Needed: 50,000 a year of the wheel that drives the last pinion of a metal-gear servo. Heights from the thrust face above it, up positive, mm.
- Driven by a steel pinion of 10 teeth, module 0.4, shift +0.4, 20°, at 9 mm centres, face −2.7 to −0.15. 42 N at stall; estimated flank pressure 1,200 MPa.
- That pinion's bearing boss, Ø7, ends at height 0 over the wheel's edge.
- Output shaft, Ø6.6, at 10.75 mm on the other side.
- Gears below reach up to −2.45.
- The wheel turns with a coaxial 12-tooth pinion, module 0.5, shift +0.4, and gives it 0.30 N·m. That pinion's upper end can be shaped to suit and takes the thrust at 0. The pair floats 0.1 up and down.
- Teeth true to the pinion within 0.04.

A flank pressure near 1,200 MPa rules out brass. The wheel is cut from quenched and tempered 42CrMo4, which needs no hardening after the teeth are made, so they keep their shape.

Centres of 9 mm give 2 x 9 / 0.4 − 10 = 35 teeth. The shift of −0.4 matches the pinion and holds the tip to 14.48 mm, which passes the output shaft with 0.21 mm to spare.

The wheel is a flat disc 1.8 mm thick, from −0.3 to −2.1. The pinion's end stands 0.2 mm above it and takes the thrust, so the teeth never rub on the boss. With the pair fully down, 0.25 mm remains to the gears below.

A broached 12-tooth hole, 6.26 mm across, takes the pinion's turned-down end in a press fit. At 0.30 N·m its teeth bear only about 14 MPa. Hobbing on an arbor in that hole keeps the run-out within 0.04 mm.

CAD program (build123d, mm):

```python
"""Third wheel, drawn upside down: z = 0 is its upper face, at height -0.3 in the servo, and +z points down there."""

import math
from collections import namedtuple
from build123d import *

lead_in = 0.3
Gear = namedtuple("Gear", "module teeth shift backlash", defaults=(0,))
pressure_angle, shift = 20, 0.4
slow_backlash = 0.08
third_wheel = Gear(0.4, 35, -shift, slow_backlash)
third_pinion = Gear(0.5, 12, shift)
bush_d = 3
Pinion = namedtuple("Pinion", "gear length stub_length stub_d pilot_d bore lead_in proud", defaults=(0,))
third = Pinion(third_pinion, 5.4, 2, 6.3, 5.3, bush_d, lead_in, proud=0.2)  # its stub is the thrust hub, and keeps the wheel's teeth off the driving pinion's bearing boss
stub_press, edge_break = 0.04, 0.1
HANGING = (Align.CENTER, Align.CENTER, Align.MAX)


def polar(radius, angle):
    return radius * math.cos(math.radians(angle)), radius * math.sin(math.radians(angle))


def tip_d(gear):
    return gear.module * (gear.teeth + 2 + 2 * gear.shift)


def root_d(gear):
    return gear.module * (gear.teeth - 2.5 + 2 * gear.shift)


def base_d(gear):
    return gear.module * gear.teeth * math.cos(math.radians(pressure_angle))


def half_tooth(gear, radius):
    """Half the angle that an involute tooth takes at this radius."""
    pitch, here = math.radians(pressure_angle), math.acos(min(1, base_d(gear) / 2 / radius))
    thickness = math.pi / 2 + 2 * gear.shift * math.tan(pitch) - gear.backlash / gear.module
    return math.degrees(thickness / gear.teeth + math.tan(pitch) - pitch - math.tan(here) + here)


def gear_outline(gear, root_r=0):
    """Involute teeth, the first on +x."""
    root, tip, step = root_d(gear) / 2, tip_d(gear) / 2, 360 / gear.teeth
    start = max(root, base_d(gear) / 2)
    radii = [start + (tip - start) * share for share in (0, 0.4, 1)]
    with BuildSketch() as outline:
        with BuildLine():
            for angle in (k * step for k in range(gear.teeth)):
                for side in (-1, 1):
                    flank = [polar(r, angle + side * half_tooth(gear, r)) for r in radii]
                    ThreePointArc(*flank)
                    if root < start:
                        Line(polar(root, angle + side * half_tooth(gear, root)), flank[0])
                CenterArc((0, 0), tip, angle - half_tooth(gear, tip), 2 * half_tooth(gear, tip))
                CenterArc((0, 0), root, angle + half_tooth(gear, root), step - 2 * half_tooth(gear, root))
        make_face()
        if root_r:
            fillet([v for v in outline.vertices() if math.hypot(v.X, v.Y) < root + 0.01], root_r)
    return outline.sketch


def serration(teeth, *flank):
    """Corners of a ring of teeth. flank: from the root outward, a radius and half the tooth's angle there."""
    corners = [(radius, -half) for radius, half in flank] + list(flank[::-1])
    return [polar(radius, k * 360 / teeth + angle) for k in range(teeth) for radius, angle in corners]


def stub_socket(pinion, crest=0):
    """It grips the stub's tips and flanks; its own tips are eased to clear the root fillets. crest: stock for rounding the floors of its grooves."""
    gear, inner, outer = pinion.gear, pinion.pilot_d / 2, (pinion.stub_d - stub_press) / 2
    ease, half = gear.module / 4, half_tooth(gear, outer)
    return serration(gear.teeth, (inner, half_tooth(gear, inner) + math.degrees(ease / 2 / inner)),
                     (inner + ease, half_tooth(gear, inner + ease)), (outer, half), (outer + crest, half / 3))


def stub_hole(pinion, top):
    """The toothed hole in a wheel, with a lead-in on the side that the pinion enters. Its outer diameter centres the wheel."""
    with BuildPart() as hole:
        with BuildSketch():
            Polygon(*stub_socket(pinion, edge_break), align=None)
            Circle((pinion.stub_d - stub_press) / 2, mode=Mode.INTERSECT)
        extrude(amount=top)
        with Locations((0, 0, top)):
            Cone(pinion.pilot_d / 2 - edge_break, pinion.pilot_d / 2 + pinion.lead_in, pinion.lead_in + edge_break, align=HANGING)
    return hole.part


def wheel_thickness(pinion):
    return pinion.stub_length - pinion.proud


gear = third_wheel
pinion = third

# A flat wheel, which seats on its pinion's shoulder
with BuildPart() as wheel:
    extrude(gear_outline(gear), wheel_thickness(pinion))
    add(stub_hole(pinion, wheel_thickness(pinion)), mode=Mode.SUBTRACT)

result = wheel.part
```
